Air leaves a drone's body through a hole in the top of its shell, near the left rear corner. Please design the cover that lets the air out and keeps falling rain off the hole.

Coordinates: x to the right from the centre line, y toward the tail, z up from the shell's seam. The hole is 30 mm across x by 20 mm along y, centred at x -110, y 374. The cover sits on the outer skin. There the crown is at z 154.5, highest at y 335, with a 6400 mm radius along y. The body's corner lies at x -156, y 418 with a 52 mm radius at z 14.5, and at x -141, y 396 with a 50 mm radius at z 173. From there the tail runs straight across, and the side runs forward to x -172 and x -164 at y 190. A 42 mm shoulder blends crown and sides. Only air loads act on it. Outdoor use, -40 to 50 °C, 100 a year.

The seat is a shoulder that curves both ways, and the cover needs a hollow with openings in its rear wall. For 100 a year I print it in PA12 powder: the underside can follow the skin exactly, with no mould and no slides. Paint protects it outdoors.

The top is flat at z 155.5, just 1 mm above the crown, so the cover grows out of the falling shoulder instead of standing on it. It runs from y 350 to 398 and from x -88 to about -135. Walls are about 2 mm, but the roof thins to 1 mm toward the front, where it lies on the crown; that still prints, and only air loads it. The hollow is cut from y 364, level with the hole's front edge, but its ceiling, at z 153.5, is 1 mm below the crown. Over the hole's inner front corner the roof therefore lies level with the skin, and the hollow opens only at about y 371. The air still gets out over the hole's rear edge, where the gap is more than 5 mm. Ahead of the cut the front 14 mm is left solid, which gives a broad land for adhesive.

Two louvres, 35 mm wide and 3.5 mm high, open toward the tail. Rain falling from above meets the closed roof.

The underside follows the skin except at the outer rear corner. There the cover ends flat at z 123.5, the skin lies lower, and a gap of about 8 by 6 mm faces down. Keep adhesive out of it: water that blows in through the louvres drains there.

CAD program (CadQuery, mm):

```python
"""Left cowl."""

import math
import cadquery as cq

BAND_H, BAND_SLOPE = 11.5, 3
BODY_W, TAIL_Y = 172, 418
ROOF_Z = 173
WAIST_PLAN = [(0, -416, 1500), (161, -406, 50), (BODY_W, -190, 2000), (BODY_W, 190, 1200), (156, TAIL_Y, 52)]
ROOF_PLAN = [(0, -382, 1500), (154, -376, 48), (164, -190, 2000), (164, 190, 1200), (141, 396, 50)]
CREST_Y = 335
CREST_Z = 154.5
CROWN_R = 6400
SHOULDER_R = 42
COWL_X = (88, 133)
COWL_Y = (350, 398)


def outline(workplane, *corners):
    """A closed wire through corners (x, y) or (x, y, radius)."""
    points = [cq.Vector(*c[:2]) for c in corners]
    for k, corner in enumerate(corners):
        back, on = ((points[(k + step) % len(points)] - points[k]).normalized() for step in (-1, 1))
        half, inward = back.getAngle(on) / 2, (back + on).normalized()
        radius = corner[2] if len(corner) > 2 else 0
        start = points[k] + back * (radius / math.tan(half))
        workplane = workplane.lineTo(start.x, start.y) if k else workplane.moveTo(start.x, start.y)
        if radius:
            workplane = workplane.threePointArc(
                points[k] + inward * (radius / math.sin(half) - radius),
                points[k] + on * (radius / math.tan(half)),
            )
    return workplane.close()


def both_sides(half):
    """The corners of a shape that is symmetric about x = 0, from those of its right half."""
    return [*half, *((-c[0], *c[1:]) for c in half[::-1] if c[0])]


def brick(x, y, z):
    return cq.Workplane("XY", origin=(x[0], y[0], z[0])).box(x[1] - x[0], y[1] - y[0], z[1] - z[0], centered=False)


def roof(y):
    """Height of the shell's crown above the waist."""
    return CREST_Z - CROWN_R + math.sqrt(CROWN_R**2 - (y - CREST_Y) ** 2)


def plan(corners, z):
    """A level section."""
    return outline(cq.Workplane("XY", origin=(0, 0, z)), *both_sides(corners)).val()


def sky(half, end=440):
    """All that lies above the crown."""
    return (
        cq.Workplane("YZ")
        .moveTo(-440, roof(-440))
        .threePointArc((0, roof(0)), (end, roof(end)))
        .lineTo(end, 220)
        .lineTo(-440, 220)
        .close()
        .extrude(half, both=True)
    )


def hood():
    """The body above the waist."""
    sections = [plan(WAIST_PLAN, BAND_H + BAND_SLOPE), plan(ROOF_PLAN, ROOF_Z)]
    body = cq.Workplane(obj=cq.Solid.makeLoft(sections, True)).cut(sky(200))
    return body.faces(">Z").edges().fillet(SHOULDER_R)


def make_right_cowl():
    (x0, x1), (y0, y1) = COWL_X, COWL_Y
    top = CREST_Z + 1
    cowl = outline(
        cq.Workplane("XZ", origin=(0, y1, 0)), (x0, 100), (x1 + 4, 100), (x1, top, 5), (x0, top, 2)
    ).extrude(y1 - y0)
    cavity = outline(
        cq.Workplane("XZ", origin=(0, y1 - 2, 0)),
        (x0 + 2, 90), (x1 + 2.5, 90), (x1 - 2, top - 2, 3), (x0 + 2, top - 2),
    ).extrude(y1 - y0 - 16)
    cowl = cowl.cut(cavity)
    for z in (top - 8, top - 14.5):  # louvres
        cowl = cowl.cut(brick((x0 + 6, x1 - 4), (y1 - 3, y1 + 1), (z, z + 3.5)))
    return cowl.cut(hood()).intersect(brick((0, 200), (300, 440), (top - 32, 200)))


result = make_right_cowl().mirror("YZ")
```
